A child's handset for a radio-controlled toy closes with this rear shell, which holds two AA cells (14.5 x 50.5 mm) and supports the key board; 100,000 a year. With the datum at the middle of the top edge in the seam plane, seen from the front, the front shell is 67 mm wide, or 69.6 over the grip ribs on the seam at its shoulders, and 98 long with 2.2 mm screws at 25.4 mm either side and 23 down, and 19.3 either side and 74 down; the board's underside lies 2.6 mm in front of the seam, from 5 to 53 mm down, and two posts of the front shell bear on its face 17.5 mm either side and 48.5 down. Its eight keys are one in the middle, 26 mm down, and seven on a 17.4 mm radius round that. A rubber aerial 5.9 mm thick with an 8 mm flange leaves the top 18.5 mm to the left. The cells' contacts are 0.5 mm plates with 3 mm tabs, their springs take 4.2 mm, and a sliding door is held by an M3 screw in a 4 mm insert; the whole handset may be 32 mm thick and must survive 0.85 m falls.

The cells set the depth. Laid side by side they need a bay 55.5 mm long and 16.6 mm deep, so I make the shell 17.4 mm deep and let the bay's roof rise 0.7 mm past the seam, where it still clears the board.

It is an ABS moulding with a 1.8 mm wall and 0.9 mm radii inside, parted on the seam. The bay is a box with 1.5 mm walls, moulded in. Slits in its roof take the contacts' tabs, which are folded over there, so the contacts need no screws. The door's recess is long enough for the door to slide back before it lifts out, and a boss below the bay takes the insert.

Four posts reach up to the board, so a thumb's push on the middle key, the top one and the two lowest goes straight into the shell. The four keys at the sides lie about 10 mm outside the posts; there the front shell's two posts must keep the board from tipping. Four wells take the screws, and their rims locate the front shell's bosses. A grooved half-round notch catches the aerial's flange as the shells close, with 0.25 mm of play round it.

CAD program (build123d, mm):

```python
"""Handset back."""

import math
from functools import cache
from build123d import *

DRAFT = 1.5
BOSS_DRAFT = 0.6
CORNER = 0.8  # radius of the inside corners between walls
CELL_LENGTH = 50.3
CELL_PITCH = 14.7
CONTACT_T = 0.5
SPRING_FITTED = 4.2
BAY_LENGTH, BAY_DEPTH, BAY_WALL, DOOR_T = CELL_LENGTH + SPRING_FITTED + 2 * CONTACT_T, 16.6, 1.5, 1.6
TAB_W = 3
DOOR_SCREW, DOOR_SLIDE = (8, BAY_LENGTH + 6), 2.3
DOOR_TONGUE = {2: 8, 3: 14}  # a door's width at its screw, by the number of cells that lie on it
NUT_Z = 6.8
HANDSET = [(0, 0), (15, -1.8), (27, -7.5), (33.3, -17), (33.5, -28), (30, -39), (27.6, -51), (27.3, -65), (26.8, -80), (24.5, -92), (15, -97), (0, -97.6)]
HANDSET_BACK = 17.4
HANDSET_WALL = 1.8
KEYS_Y = -26
HANDSET_BOARD_Z = 2.6
HANDSET_SCREWS = [(-25.4, -23), (25.4, -23), (-19.3, -74), (19.3, -74)]
HANDSET_BAY_Y = -25
AERIAL_X = -18.5
SIDE_GRIP = (30.2, -23, 4.6, 14)  # a rib on the seam at each shoulder: middle, and half its width and length
SCREW, SMALL_SCREW = (2.6, 2.05, 2.9, 5.5, 5.2), (2.2, 1.75, 2.5, 4.7, 4.4)
FLOOR = 1.6  # under a screw's head


def refined(points, closed=False):
    """The points of a curve, with one more between each two: on the cubic through its neighbours, eased where they are unevenly spaced."""
    count, out = len(points), []
    near = lambda k: points[k % count] if closed or 0 <= k < count else points[0] * 2 - points[1] if k < 0 else points[-1] * 2 - points[-2]
    for k in range(count - (not closed)):
        a, b, c, d = (near(k + i) for i in (-1, 0, 1, 2))
        ab, bc, cd = (max((q - p).length, 0.01) for p, q in ((a, b), (b, c), (c, d)))
        leave, arrive = ((b - a) * (bc / ab) + (c - b) * (ab / bc)) / (ab + bc), ((c - b) * (cd / bc) + (d - c) * (bc / cd)) / (bc + cd)
        out += [b, (b + c) / 2 + (leave - arrive) * (bc / 8)]
    return out if closed else out + points[-1:]


def skin(sections, inset=0.0, closed=False):
    """A smooth solid through sections of points, its surface moved in by inset. An open section is shut by a straight line."""
    sections = [list(row) for row in zip(*(refined(list(line)) for line in zip(*sections)))]
    count, wires = len(sections[0]), []
    steps = [math.sqrt(sum((row[(j + 1) % count] - row[j]).length for row in sections)) for j in range(count - (not closed))]
    knots = [sum(steps[:j]) for j in range(len(steps) + 1)]
    for i, row in enumerate(sections):
        before, after = sections[max(i - 1, 0)], sections[min(i + 1, len(sections) - 1)]
        middle = sum(row, Vector()) / count
        axis = sum(((a - middle).cross(b - middle) for a, b in zip(row, row[1:] + row[:1])), Vector()).normalized()
        points = []
        for j, point in enumerate(row):
            if closed or 0 < j < count - 1:
                a, b = point - row[j - 1], row[(j + 1) % count] - point
                inward = axis.cross(a * (b.length / a.length) + b * (a.length / b.length)).normalized()
            else:
                inward = (row[count - 1 - j] - point).normalized()
            along = after[j] - before[j]
            points.append(point + inward * inset * min(math.hypot(1, along.dot(inward) / along.dot(axis)), 2.5))
        if closed:
            way = (points[1] - points[-1]) / (steps[0] + steps[-1])
            wires.append(Wire([Edge.make_spline(points + points[:1], [way, way], parameters=knots, scale=False)]))
        else:
            wires.append(Wire([Edge.make_spline(points, parameters=knots), Edge.make_line(points[-1], points[0])]))
    return Solid.make_loft(wires)


def winding(points):
    return math.copysign(1, sum(a[0] * b[1] - a[1] * b[0] for a, b in zip(points, points[1:] + points[:1])))


def inset_points(points, by):
    """The corners of a polygon whose sides are moved in."""
    turn = winding(points)
    corners, out = [Vector(*p[:2]) for p in points], []
    for a, b, c in zip(corners[-1:] + corners, corners, corners[1:] + corners[:1]):
        m, n = (Vector(0, 0, turn).cross(d.normalized()) for d in (b - a, c - b))
        out.append(tuple(b + (m + n) * (by / (1 + m.dot(n))))[:2])
    return out


def outline(points, radius=0.0, inset=0.0):
    """A polygon with round corners, facing up; a radius (one for all, or a list) is less where the sides are too short for it."""
    way = int(winding(points))
    corners, radii = [Vector(*p) for p in inset_points(points, inset)][::way], radius[::way] if isinstance(radius, list) else [radius] * len(points)
    if not radius:
        return Face(Wire.make_polygon(corners))
    arcs = []
    for a, b, c, r in zip(corners[-1:] + corners, corners, corners[1:] + corners[:1], radii):
        u, v = (a - b).normalized(), (c - b).normalized()
        run = min(r / math.tan(math.radians(u.get_angle(v)) / 2), 0.46 * (a - b).length, 0.46 * (c - b).length)
        arcs.append(Edge.make_tangent_arc(b + u * run, -u, b + v * run))
    return Face(Wire([e for a, b in zip(arcs, arcs[1:] + arcs[:1]) for e in (a, Edge.make_line(a @ 1, b @ 0))]))


def prism(face, z0, z1):
    """A face of the xy plane drawn straight from z0 to z1."""
    return Solid.extrude(face.moved(Location((0, 0, z0))), (0, 0, z1 - z0))


def pad(face, z0, z1, draft=DRAFT, edge=0.0):
    """A face of the xy plane drawn from z0 to z1, narrowing by its draft, with a radius round its far edge."""
    solid = Solid.extrude_taper(face, (0, 0, abs(z1 - z0)), draft)
    if edge:
        solid = solid.fillet(edge, solid.faces().sort_by(Axis.Z)[-1].edges())
    return (solid if z1 > z0 else solid.mirror(Plane.XY)).moved(Location((0, 0, z0)))


def eased(solid, radius=CORNER):
    """A room whose flat roof meets its walls in a radius."""
    return solid.fillet(radius, solid.faces().sort_by(Axis.Z)[-1].edges())


def brick(x0, x1, y0, y1, z0, z1):
    return Solid.make_box(abs(x1 - x0), abs(y1 - y0), abs(z1 - z0), Plane((min(x0, x1), min(y0, y1), min(z0, z1))))


def oblong(x0, x1, y0, y1, radius=0.0):
    return outline([(x0, y0), (x1, y0), (x1, y1), (x0, y1)], radius)


def peg(at, d, z0, z1, draft=BOSS_DRAFT):
    """A round post or hole that is d across at z0 and narrows toward z1; with a negative draft it widens."""
    place, height = Plane((*tuple(at)[:2], z0), x_dir=(0.6, 0.8, 0), z_dir=(0, 0, z1 - z0)), abs(z1 - z0)
    if not draft:
        return Solid.make_cylinder(d / 2, height, place)
    return Solid.make_cone(d / 2, d / 2 - height * math.tan(math.radians(draft)), height, place)


def beyond(point, way, size=400):
    """All that lies on one side of a plane."""
    place = Plane(point, z_dir=way)
    return Solid.make_box(2 * size, 2 * size, size, Plane(place.from_local_coords((-size, -size, 0)), place.x_dir, place.z_dir))


def above(z):
    return beyond((0, 0, z), (0, 0, 1))


def below(z):
    return beyond((0, 0, z), (0, 0, -1))


def both_sides(half):
    """The whole of an outline that is given for x >= 0."""
    return half + [(-p[0], *p[1:]) for p in half[::-1] if p[0]]


def slot(a, b, width):
    """A round-ended slot between two centres."""
    a, b = Vector(*a), Vector(*b)
    u = (b - a).normalized() * (width / 2)
    v = Vector(-u.Y, u.X)
    return Face(Wire([Edge.make_line(a - v, b - v), Edge.make_three_point_arc(b - v, b + u, b + v), Edge.make_line(b + v, a + v), Edge.make_three_point_arc(a + v, a - u, a - v)]))


def upright(d, x, y0, y1, z=0.0):
    """A cylinder along y, from y0 to y1."""
    return Solid.make_cylinder(d / 2, y1 - y0, Plane((x, y0, z), x_dir=(1, 0, 0), z_dir=(0, 1, 0)))


def well(at, meet, top, screw=SCREW):
    """The sunk tube in which a screw's head lies; a rim takes the tip of the other half's boss."""
    return peg(at, screw[3] + 2.4, meet - 1.2, top, -BOSS_DRAFT)


def well_bore(at, meet, top, screw=SCREW, play=0.3):
    return [peg(at, screw[3], meet + FLOOR, top, -BOSS_DRAFT), peg(at, screw[2], meet, meet + FLOOR, 0), peg(at, screw[4] + play, meet, meet - 1.3, -5)]


def inside(features, form):
    """Bosses and ribs, cut off where they run into the wall; form is the wall's middle."""
    outside = above(-0.5).cut(form)
    return [piece for feature in features for piece in feature.cut(outside).solids()]


@cache
def handset_form(depth, inset=0.0):
    """A shell of the handset, from the seam upward."""
    middle, points = Vector(0, -48), [Vector(*p) for p in both_sides(HANDSET)]
    rings = [[p + (middle - p).normalized() * shrink + Vector(0, 0, z) for p in points] for z, shrink in ((-depth / 2, -0.35), (0, 0), (0.4 * depth, 0.55), (0.75 * depth, 1.6), (depth, 3.2), (1.2 * depth, 5.2))]
    return skin(rings, inset, closed=True).cut(above(depth - inset))


def cell_places(count):
    return [(k - (count - 1) / 2) * CELL_PITCH for k in range(count)]


def bay_half(count):
    return count * CELL_PITCH / 2 + 0.3


def bay_form(count, inset=0.0):
    """The box round the cells, from the door's outside at z = 0."""
    half, grown = bay_half(count) + BAY_WALL - inset, BAY_WALL - inset + 0.2
    return pad(oblong(-half, half, -grown, BAY_LENGTH + grown, 1 + grown), DOOR_T - (1 if inset else 0), BAY_DEPTH + BAY_WALL - inset, 0.7, CORNER + BAY_WALL - inset)


def door_outline(count, play=0.0):
    half, tongue, (x, y) = bay_half(count) + 0.6 + play, DOOR_TONGUE[count] / 2 + play, DOOR_SCREW
    back = BAY_LENGTH + 1.2 + 12 * play  # the door slides back before it lifts out
    return outline([(-half, -6 - play), (half, -6 - play), (half, back), (x + tongue, back), (x + tongue, y + 3.6 + 12 * play), (x - tongue, y + 3.6 + 12 * play), (x - tongue, back), (-half, back)], 1)


def door_windows():
    return [brick(side * 3.7, side * 10.3, -8.4, -1.9, DOOR_T - 0.1, 2 * DOOR_T + 1) for side in (1, -1)]


def contact_slits(count):
    """A slit in the roof of the bay for each cell's end, which takes a contact's tab."""
    return [brick(x - TAB_W / 2 - 0.1, x + TAB_W / 2 + 0.1, y, y + CONTACT_T + 0.2, BAY_DEPTH - 1, BAY_DEPTH + 3) for x in cell_places(count) for y in (0, BAY_LENGTH - CONTACT_T - 0.2)]


def door_pocket():
    """The door's boss slides in it, with the tip of the loosened screw."""
    x, y = DOOR_SCREW
    return pad(slot((x, y), (x, y + DOOR_SLIDE + 0.1), 6.3), DOOR_T - 0.1, NUT_Z, BOSS_DRAFT)


def door_socket():
    """The housing of that pocket, and the boss for a brass insert."""
    x, y = DOOR_SCREW
    return [pad(slot((x, y), (x, y + DOOR_SLIDE + 0.1), 9), DOOR_T, NUT_Z + BAY_WALL, BOSS_DRAFT), peg(DOOR_SCREW, 7.6, NUT_Z, NUT_Z + 5.4)]


def bay_cuts(count):
    return [prism(door_outline(count, 0.2), -1, DOOR_T), bay_form(count, BAY_WALL), *door_windows(), *contact_slits(count), door_pocket(), peg(DOOR_SCREW, 4, NUT_Z - 0.1, NUT_Z + 4.3, 0)]


HANDSET_BAY = Location((0, HANDSET_BAY_Y, -HANDSET_BACK), (0, 0, 180))
AERIAL_Y = -3


def aerial_notch():
    return [upright(6.2, AERIAL_X, AERIAL_Y - 6, AERIAL_Y + 6), upright(8.5, AERIAL_X, AERIAL_Y - 5, AERIAL_Y - 1.95)]


def handset_shell(depth, extras, side):
    """side: 1 for the front; -1 for the back, which is drawn upside down."""
    with BuildPart() as shell:
        add(handset_form(depth))
        add(upright(10, AERIAL_X, AERIAL_Y - 4, AERIAL_Y + 1.6))
        x, y, half, long = SIDE_GRIP
        add([prism(Face(Wire([Edge.make_ellipse(half, long, Plane((s * x, y, 0)))])), 0, 2.8) for s in (1, -1)])
        add(below(0), mode=Mode.SUBTRACT)
        room = handset_form(depth, HANDSET_WALL).solid()
        add((room if side > 0 else eased(room, HANDSET_WALL / 2)).cut(pad(oblong(AERIAL_X - 5.3, AERIAL_X + 5.3, AERIAL_Y - 2.25, 5), 30, -12, BOSS_DRAFT)), mode=Mode.SUBTRACT)
        add(inside(extras, handset_form(depth, HANDSET_WALL / 2)))
        add(aerial_notch(), mode=Mode.SUBTRACT)
        if side < 0:
            mirror(about=Plane.XY, mode=Mode.REPLACE)
    return shell.part


def handset_bay():
    """The box round the cells stands on the door's seat, and that on the floor, each with a radius at its foot."""
    seat = lambda grown: oblong(-17.5 - grown, 17.5 + grown, -9.6 - grown, DOOR_SCREW[1] + 14 + grown, 2 + grown)
    with BuildPart() as bay:
        add([prism(seat(1.5), 1, HANDSET_WALL), prism(seat(0), 1, 2 * DOOR_T), bay_form(2)])
        fillet([edge for step in bay.faces().filter_by(Plane.XY) for foot in step.inner_wires() for edge in foot.edges()], CORNER)
    return bay.part


with BuildPart() as back:
    add(handset_shell(HANDSET_BACK, [*(well(at, 0, 20, SMALL_SCREW) for at in HANDSET_SCREWS), peg((0, -8), 2.6, -HANDSET_BOARD_Z, 20, -BOSS_DRAFT)], -1))
    add([solid.moved(HANDSET_BAY) & handset_form(HANDSET_BACK, HANDSET_WALL / 2).mirror(Plane.XY) for solid in (handset_bay(), *door_socket())])
    add([peg((x, KEYS_Y + y), 3, 0, HANDSET_BOARD_Z) for x, y in ((0, -4), (-13, -22.5), (13, -22.5))])  # they carry the board
    add([cut.moved(HANDSET_BAY) for cut in bay_cuts(2)], mode=Mode.SUBTRACT)
    add([cut.mirror(Plane.XY) for at in HANDSET_SCREWS for cut in well_bore(at, 0, 20, SMALL_SCREW)], mode=Mode.SUBTRACT)

result = back.part
```
